- Job: holds fuses or a brake lever where a technician reaches them through a side hatch, and a battery plug behind them. One shape should serve both sides of the robot.
- Datum: distances rearward from the frame's zero line, heights above the ground.
- It lies on the outer faces of two upright steel tubes, 40 mm wide, centred at 10 and 310, from height 290 to 545.
- Units with M4 screws, hole pairs level: 81 apart at heights 330 and 372, and 107 apart at 427, all centred at 172. The lever uses the pair at 372.
- Battery plug on the inner face: holes at 385, heights 369.5 and 450.5; its body is 40 wide. Its two fixed leads, 8 mm thick, leave it downward and cross outward to the fuses at 376 and 394, at heights of about 330 and 320.
- The hatch opens from 112 to 233, heights 262 to 468.
- Pulling the plug: 100 N square to the panel.
- Dry, inside the shell. Four a year.

Everything lies in one plane, so this is a flat laser-cut plate. S235 lets it be welded to the uprights.

The main field runs from 0 to 320 and from height 300 to 465, and laps 30 mm on each tube. The plug sits behind the rear tube, so a tab 110 high carries on to 410. Below it the plate is cut away up to 355, so that the plug's leads can cross to the fuses.

The tab must bear the plug's pull. A pull of 100 N acts 55 mm behind the tube: 5.5 N m over 110 × 3.04² / 6 = 169 mm³ is 32 N/mm². At 3.04 mm the plate also takes four turns of M4 thread, so the units screw straight in without nuts behind.

All eight holes are cut in both panels. The lever's pair is also a fuse holder's, so one drawing turned over does for left and right.

The part in CadQuery (millimetres):

```python
"""Service panel. Behind a side hatch; x is the distance rearward from the frame's zero line, and y the height above the ground."""

import math
import cadquery as cq

SIDES = {1: "left", -1: "right"}
PANEL_T, PANEL_Y, PANEL_Z, PANEL_TAB = 3.04, (0, 320), (300, 465), (410, 355)
UNITS = {
    "Main fuse": ("fuse holder with 100 A fuse", 70, 34, 30, 4, 110),
    "Branch fuses": ("fuse block with a 150 A minus bar and split plus input: two 30 A and two 20 A fuses, and one of 15 A", 96, 60, 30, 4, 260),
    "Charge fuse": ("fuse holder with 40 A fuse", 70, 34, 30, 4, 90),
    "Battery plug": ("keyed two-pole battery plug and socket 120 A", 70, 40, 35, 4, 160)}
PANEL_UNITS = {1: [("Main fuse", 172, 330, 0), ("Charge fuse", 172, 372, 0), ("Branch fuses", 172, 427, 0)]}
PLUG_UNITS = [("Battery plug", -385, 410, 90)]


def polar(r, degrees):
    return r * math.cos(math.radians(degrees)), r * math.sin(math.radians(degrees))


def unit_holes(units):
    """Each (x, y, screw) of the ears of boxed units."""
    return [(x + dx, y + dy, UNITS[name][4]) for name, x, y, turn in units for dx, dy in (polar(side * (UNITS[name][1] / 2 + 5.5), turn) for side in SIDES)]


(front, back), (low, high), (end, step_z) = PANEL_Y, PANEL_Z, PANEL_TAB

result = (
    cq.Workplane("XY")
    .polyline([(front, low), (back, low), (back, step_z), (end, step_z), (end, high), (front, high)])
    .close()
    .extrude(PANEL_T)
    .edges("|Z")
    .fillet(5)
)

for y, z, d in unit_holes(PANEL_UNITS[1] + PLUG_UNITS):
    result = result.faces(">Z").workplane(origin=(0, 0, 0)).pushPoints([(abs(y), z)]).hole(d)
```
